A column on a bioreactor's lid carries the stirrer shaft, with the motor on top. Heights are from the lid's top face.

- Lid: 14 mm thick with a 30 mm hole, a recessed 30 × 2 mm O-ring round it, and four M4 holes at radius 26.5 mm. Other fittings begin at radius 34 mm.
- Shaft: 12 mm, in two 12 × 28 × 8 mm bearings with undersides at 40 and 103 mm, held apart by two 55 mm spacer tubes, one between the outer rings and one between the inner, and kept in by a bore circlip. A coupling turns above 118 mm.
- Shaft seal: 22 × 7 mm, from below, its back at 2 mm. Leakage must drain outside.
- Motor sleeve: 38.1 mm bore, standing at 76 mm. Two M4 thumb screws at 101 mm, 90° apart, reach in to radius 16 mm and hold it against lifting and turning.
- Motor torque 0.9 N m: 0.9 / (2 × 0.017) = 26 N per screw tip.
- 0.5 bar, culture vapour, steam at 121 °C.
- 150 a year.

The shaft runs true only if both bearings share one axis. Their 28 mm bore is therefore cut from the top in one chucking, down to a shoulder at 40 mm. A 24 mm relief under the shoulder keeps it off the turning inner ring. A groove at 111 mm takes the circlip.

The housing is turned from 316L, as its lower end meets culture vapour. A 29.95 mm pilot centres it in the lid, and a 62 mm flange covers the O-ring and takes four screws.

The seal's 22 mm bore ends at 2 mm. A 3 mm weep hole leaves through the flange with its floor at 1.5 mm, so leakage drains before it can rise to the bearings.

The sleeve stands on the 44 mm column and fits a 38 mm spigot, tapered at the top to lead it on. A groove 1 mm deep guides the thumb screws to two pockets 2 mm deeper, which take the torque. Under the pockets 2 mm of wall remains to the bearing bore.

The model, in FreeCAD:

```python
"""Bearing housing."""

import FreeCAD as App
import Part
from FreeCAD import Vector

PLATE_T = 14
HOUSING_RING = (30, 2)
COLUMN_D, COLUMN_H, SPIGOT_D, HOUSING_H = 44, 76, 38.1, 116
FLANGE_D, FLANGE_T, FLANGE_BOLT_R = 62, 6, 26.5
LOCK_Z = 101
LOCK_GROOVE_D = 36
LOCK_GROOVE_W = 5
POCKET_D, POCKET_R = 4.3, 16  # the groove leads the thumb screws to pockets, which take the motor's torque
SPIGOT_NOSE, SPIGOT_LEAD = 35, 10
BEARING_D, BEARING_W, BEARING_Z = 28, 8, (40, 103)  # 6001, sealed both sides (2RS), with autoclavable grease
SEAL_D = 22
THROAT_D = 18
WEEP_D = 3
WEEP_Z = 3
SEAL_Z = WEEP_Z - WEEP_D / 2 + 0.5  # the weep hole drains the seal's back
CLIP_Z = BEARING_Z[1] + BEARING_W
SPACER_BORE = 24
BORE_GROOVE = (29.4, 1.3)
UP = Vector(0, 0, 1)
TO_LEFT = Vector(-1, 0, 0)
TO_FRONT = Vector(0, -1, 0)


def around(radius, count, start=0):
    return [App.Rotation(UP, start + k * 360 / count).multVec(Vector(radius, 0, 0)) for k in range(count)]


FLANGE_BOLTS = around(FLANGE_BOLT_R, 4, 45)


def turned(*corners):
    """Revolves a profile of (diameter, z) corners about z; a third number chamfers that corner."""
    spots, points = [Vector(c[0] / 2, 0, c[1]) for c in corners], []
    for k, (spot, corner) in enumerate(zip(spots, corners)):
        neighbours = spots[k - 1], spots[(k + 1) % len(spots)]
        points += [spot + (n - spot).normalize() * corner[2] for n in neighbours] if corner[2:] else [spot]
    profile = Part.Face(Part.makePolygon(points + points[:1]))
    return profile.revolve(Vector(0, 0, 0), UP, 360)


def ring(outer, inner, height, z=0):
    return turned((inner, z), (outer, z), (outer, z + height), (inner, z + height))


pilot, spigot, low = HOUSING_RING[0] - 0.05, SPIGOT_D - 0.1, BEARING_Z[0]
housing = turned((THROAT_D, -PLATE_T), (pilot, -PLATE_T, 0.8), (pilot, 0), (FLANGE_D, 0), (FLANGE_D, FLANGE_T, 0.5), (COLUMN_D, FLANGE_T), (COLUMN_D, COLUMN_H), (spigot, COLUMN_H),
                 (spigot, HOUSING_H - SPIGOT_LEAD), (SPIGOT_NOSE, HOUSING_H), (THROAT_D, HOUSING_H))
housing = housing.cut(ring(COLUMN_D, LOCK_GROOVE_D, LOCK_GROOVE_W, LOCK_Z - LOCK_GROOVE_W / 2))
for way in (TO_LEFT, TO_FRONT):
    housing = housing.cut(Part.makeCylinder(POCKET_D / 2, 4, Vector(0, 0, LOCK_Z) + way * POCKET_R, way))
housing = housing.cut(turned((0, low - 4), (SPACER_BORE, low - 4), (SPACER_BORE, low), (BEARING_D, low), (BEARING_D, HOUSING_H - 0.5), (BEARING_D + 1, HOUSING_H), (0, HOUSING_H)))
housing = housing.cut(Part.makeCylinder(BORE_GROOVE[0] / 2, BORE_GROOVE[1], Vector(0, 0, CLIP_Z)))
housing = housing.cut(turned((0, -PLATE_T), (SEAL_D + 0.6, -PLATE_T), (SEAL_D, 0.8 - PLATE_T), (SEAL_D, SEAL_Z), (0, SEAL_Z)))
for spot in FLANGE_BOLTS:
    housing = housing.cut(Part.makeCylinder(4.5 / 2, FLANGE_T, spot))
housing = housing.cut(Part.makeCylinder(WEEP_D / 2, COLUMN_D, Vector(0, 0, WEEP_Z), -TO_FRONT))

result = housing.removeSplitter()
Part.show(result)
```
